- Carries the torque of a robot joint from its gear to the next link, up to 150 N m, also as bending. When the brake stops a moving joint, its slip clutch lets through up to 330 N m for a moment.
- Datum: z 0 is the gear's output face, z pointing outward.
- Gear ring: 85 mm outside, to be centred; sixteen M4 cap screws on 75 mm, heads outward.
- Motor shaft's front bearing: 42 mm outside, z 0 to 7, with a 1 mm wave washer beyond it.
- Cable tube: 22.05 mm, 18 mm bore, pressed in from the gear side, its end at z 17. A grommet for a 27 mm tube end caps it at z 18.
- Next link: lip of 76 mm bore meeting at z 14, with fifteen like pockets for 9 mm roof-shaped teeth of 30° flank and one pocket 19 mm wide.
- A clamp grips a ridge 94 mm across, its crest 2.3 to 3.3 mm from the seam, with a 30° flank down to a 90 mm neck.
- 15,000 a year.

Gear, bearing and cable tube must run true to one another, so this is a turned part, in 6061-T6. A pilot bore of 85 mm, 3 mm deep, centres it on the gear ring. The bearing seat and the tube's 22 mm bore follow on the same axis.

The sixteen screw heads lie in a trough with a 5 mm floor. Its outer wall has an 83 mm bore, which clears the heads by 0.5 mm and leaves 3.5 mm to the 90 mm neck. That wall sees about 8 MPa when bent with 150 N m, and 17 MPa with the brake's 330 N m, which is little for 6061-T6. A hub in the middle keeps 2.5 mm of metal behind the wave washer, and the nose ends at 27 mm for the grommet.

The lip carries sixteen milled teeth, 2.3 mm high. Fifteen are 9 mm wide and bear on their flanks. The sixteenth is 17 mm wide: it fits only the wide pocket, with clearance, so the link can't be clamped in a wrong position.

CAD program (build123d, mm):

```python
"""Large output flange. Here z points inward, to the motor, and the gear's output face lies at z = -57: the brief's z is -57 minus this z."""

import functools
import math
from types import SimpleNamespace
from build123d import *

LARGE = SimpleNamespace(
    name="Large", r=57.5, end=-63.3, rim=36, slant=21, blend=7, crown=63, crown_tilt=4, crown_r=7, reliefs=(),
    post_r=49, post_angles=(0, 120, 240), post_tops=(60.5, 55.5, 55.5),
    posts=(10, 40, 40), post_notch=10, rib_angles=(30, 70, 290, 330),
    wall=4, floor=-11, cup_r=43.5, deck=14, deck_t=4.5, hub_r=25, room_from=0, room_r=53,  # casting
    boss_r=40, boss_angles=(50, 125, 235, 315), dowel_angles=(80, 330), boss_reach=1, lead_d=10,
    gear=25, gear_d=110, gear_circle=102, bolts=12, bolt=4, gear_bolt=30, out_circle=75, out_bolts=16, out_bolt=25,
    face=-57, spline_d=85, spline_t=10, flex_d=64, race_d=89, outer_from=-43, brim_t=3, shoulder=-21,
    flange_t=5, nose=-75, tube_d=22, tube_bore=18, press=0.05, tube_bearing=(20, 25, 4),
    stator_d=80, stator_bore=57, stack=(-17, 5), end_turns=3, motor=1.7,
    bearing=(30, 42, 7), bearing_z=9, seat_d=33, seal=(35, 45, 5), shaft_bore=24, shaft_end=27, ring_seat=30,
    star_z=19.5, star_r=19.2, arm_root=6.5, arm_blend=6, friction_t=0.8, clip=(28.6, 1.5), plate_z=24, plate_bore=47.6, spacer=6, board_dowel=(3, 16),
    solenoid=(13, 22, 20), solenoid_angle=180, solenoid_holes=17, solenoid_screw=3, pin_r=33, pin_d=6, guide_d=9,
    spring=(30.4, 38.4, 0.75, 1.4), spring_free=2.8, spring_force=315, preload=(35, 41, 0.4),  # bore, diameter, strip, fitted height
    track_r=(15.5, 21.5), board_r=52.6, notch=(40, 20, 25),  # notch: depth from the axis, width, angle
    plugs=dict(J1=(-3, 33), J2=(43, -12), J3=(-33, 20), J4=(32, -11), J5=(0, -35), J6=(-35, -17.5), J7=(-12, 39)),
    rated=130, peak=150)  # N m: the motor through a gear of 76% efficiency; the controller's limit
FIT = 0.04
LEAD_IN = 0.5
PRELOAD_T = 1
PILOT = 3
NOSE_WALL = 2.5
LIP_BORE, POCKETED_BORE, LIP_NECK, LIP_RELIEF, LIP_TIP = 41.5, 38, 45, 45.2, 47
LIP_LENGTH = 6.5
RIDGE = (2.3, 3.3)
FLANK = 30
ROOT_R = 0.7
TEETH, TOOTH_W, TOOTH_H, FACE_GAP = 16, 9, 2.3, 0.7
INDEX_W = 17
WRIST_JOIN = SimpleNamespace(d=65, length=8.2, seat_d=72.6, seat=5.8, edge=0, screw=3, head=5.5, sunk=0.1, angles=range(30, 360, 60))  # heads to ISO 14581
LIP_PLANE, SPIGOT_END = -71, -56.2  # a large and a small module's output
SPIGOT_ROOT = SPIGOT_END + WRIST_JOIN.length
METRIC = {2: (0.4, 2.4, 3.8, 1.5), 2.5: (0.45, 2.9, 4.5, 2), 3: (0.5, 3.4, 5.5, 2.5), 4: (0.7, 4.5, 7, 3), 5: (0.8, 5.5, 8.5, 4), 6: (1, 6.6, 10, 5)}


def tan(angle):
    return math.tan(math.radians(angle))


def polar(r, angle):
    return r * math.cos(math.radians(angle)), r * math.sin(math.radians(angle))


def spread(count):
    return [360 * (k + 0.5) / count for k in range(count)]


def circle(r, angles, z=0, flip=False):
    """Places on a bolt circle, their z up, or down if flipped."""
    return [Pos(*polar(r, a), z) * Rot(180 * flip, 0, 0) for a in angles]


def radial(r, angles, z):
    """Places on a barrel, their z pointing outward."""
    return [Rot(0, 0, a) * Pos(r, 0, z) * Rot(0, 90, 0) for a in angles]


def outline(corners):
    """A closed outline as steps (x, y, radius of the arc that leads there, + to the left). A corner's third number is its radius, or if negative its chamfer."""
    steps = []
    for before, corner, after in zip(corners[-1:] + corners[:-1], corners, corners[1:] + corners[:1]):
        at, size = Vector(*corner[:2]), corner[2] if len(corner) > 2 else 0
        if not size:
            steps.append((at.X, at.Y, 0))
            continue
        back, on = ((Vector(*p[:2]) - at).normalized() for p in (before, after))
        leg = -size if size < 0 else size / tan(back.get_angle(on) / 2)
        a, b = at + back * leg, at + on * leg
        steps += [(a.X, a.Y, 0), (b.X, b.Y, math.copysign(size, on.cross(back).Z) if size > 0 else 0)]
    return steps


def section(corners, plane=Plane.XZ):
    steps = outline(corners)
    with BuildSketch(plane) as sketch:
        with BuildLine():
            for a, b in zip(steps[-1:] + steps[:-1], steps):
                if b[2]:
                    RadiusArc(a[:2], b[:2], -b[2])
                else:
                    Line(a[:2], b[:2])
        make_face()
    return sketch.sketch


def ring_profile(bore, d, z0, z1, edge=0):
    return [(bore / 2, z0, -edge), (d / 2, z0, -edge), (d / 2, z1, -edge), (bore / 2, z1, -edge)]


def turned(corners):
    with BuildPart() as body:
        revolve(section(corners), Axis.Z)
    return body.part


def cut(feature, places=(Pos(),)):
    with Locations(*places):
        add(feature, mode=Mode.SUBTRACT)


def point_length(d):
    return d / 2 / tan(70)


@functools.cache
def drilled(d, depth):
    return turned([(0, 0), (d / 2, 0), (d / 2, -depth), (0, -depth - point_length(d))])


def lip(plane, way, toothed):
    """A clamped lip from the root of its neck to its bore; way is +1 if it faces up."""
    face, bore = (TOOTH_H / 2, LIP_BORE) if toothed else (TOOTH_H / 2 - FACE_GAP, POCKETED_BORE)
    rows = [(LIP_NECK, -LIP_LENGTH, ROOT_R), (LIP_NECK, -RIDGE[1] - (LIP_TIP - LIP_NECK) * tan(FLANK)), (LIP_TIP, -RIDGE[1]), (LIP_TIP, -RIDGE[0]),
            (LIP_RELIEF, LIP_TIP - LIP_RELIEF - RIDGE[0]), (LIP_RELIEF, face), (bore, face)]
    return [(r, plane + way * u, *corner) for r, u, *corner in rows]


@functools.cache
def tooth_ridges(index_w):
    """Sixteen roof-shaped ridges standing on z = 0; the one on +x is too wide for any other pocket, and there holds the lips too far apart for the clamp."""
    high = TOOTH_W / 2 * tan(FLANK)
    with BuildPart() as ridges:
        for k in range(TEETH):
            half = (TOOTH_W if k else index_w) / 2
            top = [(0, high)] if k else [(half - TOOTH_W / 2, high), (TOOTH_W / 2 - half, high)]
            plane = Plane(Rot(0, 0, 360 * k / TEETH) * Plane.YZ.offset(POCKETED_BORE - 2).location)
            extrude(section([(-half, 0), (half, 0), *top], plane), 13.5)
    return ridges.part


@functools.cache
def tooth_gaps():
    with BuildPart() as gaps:
        revolve(section(ring_profile(2 * LIP_BORE - 2, 2 * LIP_TIP + 2, 0, TOOTH_H + 0.2)), Axis.Z)
        cut(tooth_ridges(INDEX_W))
    return gaps.part


def cut_teeth(plane, way):
    cut(tooth_gaps(), [Pos(0, 0, plane - way * TOOTH_H / 2) * Rot(90 - 90 * way, 0, 0)])


def spigot_holes(join, root, way, frame=Pos()):
    """way is +1 if the spigot points up from its root."""
    return [frame * at for at in radial(join.d / 2, join.angles, root + way * join.seat / 2)]


def flange_web(s):
    """Outer face of the hub round the front bearing, and its radius."""
    return s.face - s.bearing[2] - 3.5, s.bearing[1] / 2 + 2.5


def output_flange_profile(s):
    """As turned; the trough round the hub is milled."""
    seat, floor, tube, rim = s.bearing[1] / 2, s.face - s.bearing[2] - PRELOAD_T, s.tube_d / 2, s.face + PILOT
    if s is LARGE:
        outside = [(tube + NOSE_WALL, s.nose), (tube + NOSE_WALL, LIP_PLANE - TOOTH_H / 2), *lip(LIP_PLANE, -1, True)[-2:0:-1], (LIP_NECK, rim)]
    else:
        r = (WRIST_JOIN.d - FIT) / 2
        outside = [(r, SPIGOT_END, -LEAD_IN), (r, SPIGOT_ROOT), (r - 0.5, SPIGOT_ROOT), (r - 0.5, rim, -0.3)]
    return [(s.tube_bore / 2, s.nose), *outside, (s.spline_d / 2, rim, -0.3), (s.spline_d / 2, s.face), (seat, s.face, -LEAD_IN), (seat, floor),
            (tube, floor, -LEAD_IN), (tube, s.nose + 1), (s.tube_bore / 2, s.nose + 1)]


def flange_trough(s):
    """Radii of nose, hub and outer wall, and the depths between them."""
    web, hub = flange_web(s)
    return s.tube_d / 2 + NOSE_WALL, hub, LIP_BORE if s is LARGE else 25.5, web, s.face - s.flange_t


s = LARGE

nose, hub, wall, web, floor = flange_trough(s)
with BuildPart() as flange:
    revolve(section(output_flange_profile(s)), Axis.Z)
    revolve(section([(0, -80), (wall, -80), (wall, floor), (hub, floor), (hub, web), (nose, web), (nose, s.nose), (0, s.nose)]), Axis.Z, mode=Mode.SUBTRACT)
    cut(drilled(METRIC[s.bolt][1], s.flange_t), circle(s.out_circle / 2, spread(s.out_bolts), s.face))
    if s is LARGE:
        cut_teeth(LIP_PLANE, -1)
    else:
        cut(drilled(3, 8), spigot_holes(WRIST_JOIN, SPIGOT_ROOT, -1))

result = flange.part
```
